A drone's arm folds sideways at its root. This part is the arm's half of the joint and carries the tube.

Datum: the face where both halves meet; x outward along the arm, y sideways, z up.

- Hinge: a vertical 5 mm coiled spring pin at x = 0, y = 17. The other half has two knuckles of 6 mm radius on it, 20.2 mm apart. The arm swings 100°, and the pin's grip in the knuckles keeps it where it is put.
- Locked, a sleeve with a 49.7 mm bore slides over both halves and pulls this one inward by a shoulder at x = 25.
- The tube starts at x = 25: 40 mm outside, 37 mm bore. Tube and a band round it have holes for M4 on both sides, at x = 70.5 and 100.5.
- Two AWG12 wires and a signal pair run through the middle.
- Locked, the joint carries 137 N m of vertical bending, and 131 N m at x = 25.
- Folded and locked again on every job, outdoors, in spray. 1,200 a year.

Nearly all of this shape is round, so it is turned from 6061 tube. Only the knuckle and the room for its neighbours are milled, and the pin's hole is reamed.

The barrel is 49.6 mm across, 0.1 mm under the sleeve's bore, so the locked sleeve keeps both halves in line. Its end at x = 25 is the shoulder that the sleeve pulls on. Beyond it a 36.84 mm spigot runs 82 mm into the tube, with 0.08 mm all round for adhesive. Four M4 threads in it back up the bond.

The 26 mm bore passes the wires and leaves 5.4 mm of wall for those threads. At the spigot's root, 131 N m over 3,690 mm³ gives 36 MPa.

The wires bend over the bore's edge at the hinge at every fold, and a sharp edge can cut their insulation. So it is rounded to 1 mm, on the face and on the knuckle. The knuckle stands 0.1 mm back from the bore, so that the two roundings meet without a sharp corner; that leaves 1.4 mm to the pin's hole. The other half's bore has a sharp edge too, on its face and in the room for this knuckle. Its designer is asked to round that to 1 mm as well.

The middle knuckle is 20 mm wide and lies inside the barrel's diameter, so the sleeve can pass over it. Since the sleeve turns against the shoulder at every use, the part is hard anodised, 30 µm.

The part in build123d (millimetres):

```python
"""Arm fitting. The middle knuckle, the shoulder that the sleeve pulls on, and the spigot in the tube.

The face where both halves meet lies at x = 21 (BUTT) here, not at x = 0.
"""

from build123d import *

TUBE_BORE = 37
WIRE_BORE = 26
LOCK_D = 52
LOCK_TRAVEL = 31.5
BARREL_D, BUTT, BARREL_END, SPIGOT_END = 49.6, 21, 46, 128
PIN_Y = 17
PIN_D = 5
KNUCKLE_R = 6
LUG_W = 20
KNUCKLE_ROOM = 7.8
WIRE_EDGE = 1  # radius of the edges that the wires bend over
KNUCKLE_STEP = 0.1  # the knuckle stands back from bore and barrel by this much
SLEEVE_END = 55
BAND_START = SLEEVE_END + LOCK_TRAVEL
BAND_LENGTH = 40
BAND_SCREWS = (BAND_START + 5, BAND_START + BAND_LENGTH - 5)
Y = Vector(0, 1, 0)
CUT = Mode.SUBTRACT
SIDES = (-1, 1)


def on(point, normal):
    """A place whose z points along normal."""
    return Plane(origin=point, z_dir=normal).location


def half_section(points, about="Z"):
    """Sketch of a turned piece from (radius, height) points."""
    with BuildSketch(Plane.XZ if about == "Z" else Plane.XY) as sketch:
        with BuildLine():
            Polyline([p if about == "Z" else p[::-1] for p in points], close=True)
        make_face()
    return sketch.sketch


def drilled(d, length):
    """Holes through length, centred on the current places."""
    Cylinder(d / 2, length, mode=CUT)


ARM_SPIGOT = TUBE_BORE / 2 - 0.08
ARM_PROFILE = [(WIRE_BORE / 2, BUTT), (BARREL_D / 2, BUTT), (BARREL_D / 2, BARREL_END - 1), (BARREL_D / 2 - 1, BARREL_END), (ARM_SPIGOT, BARREL_END),
               (ARM_SPIGOT, SPIGOT_END - 1), (ARM_SPIGOT - 1, SPIGOT_END), (WIRE_BORE / 2 + 2, SPIGOT_END), (WIRE_BORE / 2, SPIGOT_END - 2)]


def rounded_knuckle():
    """The knuckle before its neighbours' rooms are cut, with a rounded edge where the wires pass."""
    with BuildPart() as knuckle:
        with Locations((BUTT, PIN_Y)):
            Cylinder(KNUCKLE_R, 2 * LOCK_D)
        Cylinder(WIRE_BORE / 2 + KNUCKLE_STEP, 2 * LOCK_D, rotation=(0, 90, 0), mode=CUT)
        fillet([edge for edge in knuckle.edges() if edge.bounding_box().max.Y < PIN_Y - PIN_D / 2], WIRE_EDGE)
        Cylinder(BARREL_D / 2 - KNUCKLE_STEP, 2 * LOCK_D, rotation=(0, 90, 0), mode=Mode.INTERSECT)
    return knuckle.part


def knuckle_rooms():
    with BuildSketch(Plane.YZ.offset(BUTT)) as rooms:
        with Locations(*[(PIN_Y + 2, side * (LUG_W / 2 + 12)) for side in SIDES]):
            RectangleRounded(22, 24, 3.5)
    return rooms.sketch


with BuildPart() as fitting:
    revolve(half_section(ARM_PROFILE, "X"), Axis.X)
    fillet(fitting.edges().filter_by(GeomType.CIRCLE).group_by(Axis.X)[0].sort_by(SortBy.LENGTH)[0], WIRE_EDGE)  # the bore's edge on the face
    add(rounded_knuckle())
    extrude(knuckle_rooms(), KNUCKLE_ROOM, both=True, mode=CUT)
    with Locations((BUTT, PIN_Y)):
        drilled(PIN_D, 2 * LOCK_D)
    with Locations(*[on((x, 0, 0), Y) for x in BAND_SCREWS]):
        drilled(4, LOCK_D)

result = fitting.part
```
